Fingers must not reach the moving mast of our pallet stacker. A clear pane covers the middle, but a gap stays open between its right edge and the fixed post. Close it.

Measure x from the truck's middle, y rearward from the post's rear face, z up from the lower cross tie's top. The post covers x 356 to 400. The pane's front face is at y 20 and its edge at x 322. An upper tie begins at z 765. The sliding mast runs 8 mm in front of y 0, so nothing but the switch below and its nut may stand forward of that face. A hydraulic cylinder stands behind, no closer than y 26.

An inductive switch, M12 with a nut on either side, must look forward at the sliding mast from x 330, z 570. No load but a hand leaning on it. Dry halls, 200 a year.

The gap is a step as well as a slot: the pane lies 20 mm behind the post. An angle bent from one strip closes both. Its wide leg lies flat on the post's rear face from x 380 inward, overlapping the post by 24 mm for the weld. At x 310 it turns rearward and stops at y 19.5, half a millimetre short of the pane and 9 mm inside its edge, so no straight way in remains.

The length is 765 mm, from tie to tie, where the ends can be welded too. The angle itself stays behind y 0, so the sliding mast clears it by 8 mm.

Mild steel S235, 3 mm thick, is stiff enough for a leaning hand over this length, as the bend runs the whole way. It also gives the switch's two nuts a firm seat. The switch passes a plain 12.5 mm hole at x 330, z 570, and its nuts set the sensing distance. Laser cutting makes outline and hole in one step; one bend finishes the piece.

The model, in CadQuery:

```python
"""Right side guard. Also holds the upper limit switch."""

import cadquery as cq

FORK_LOW = 90
FORK_HIGH = 2500
RAM_RESERVE = 15  # of the rams' stroke lies beyond the upper limit switch, and the pump runs down in it
STROKE = (FORK_HIGH - FORK_LOW) / 2 + RAM_RESERVE
POST_FOOT = 30
TIE_T = 20
TOP_TIE_Z = 1640
INNER_TIE_H = 80
INNER_TIE_Z = 130
LIMIT_X = 330
LIMIT_Z = POST_FOOT + STROKE - RAM_RESERVE + INNER_TIE_Z + INNER_TIE_H
SIDE_GUARD_X, SIDE_GUARD_T = (310, 380), 3
BODY_TOP = 875


def side_guard(switch):
    """Closes the gap between an outer post and the pane from tie to tie, so that no finger reaches the inner mast."""
    (inner, outer), t = SIDE_GUARD_X, SIDE_GUARD_T
    height, depth = TOP_TIE_Z - BODY_TOP, TIE_T - 0.5
    guard = (
        cq.Workplane("XY")
        .polyline([(inner, 0), (outer, 0), (outer, t), (inner + t, t), (inner + t, depth), (inner, depth)])
        .close()
        .extrude(height)
    )
    # the bend, with the sheet's thickness as its inside radius
    guard = guard.edges("|Z").edges(cq.selectors.NearestToPointSelector((inner, 0, height / 2))).fillet(2 * t)
    guard = guard.edges("|Z").edges(cq.selectors.NearestToPointSelector((inner + t, t, height / 2))).fillet(t)
    hole = cq.Workplane("XZ").center(LIMIT_X, switch - BODY_TOP).circle(12.5 / 2).extrude(2 * t, both=True)
    return guard.cut(hole)


result = side_guard(LIMIT_Z)
```
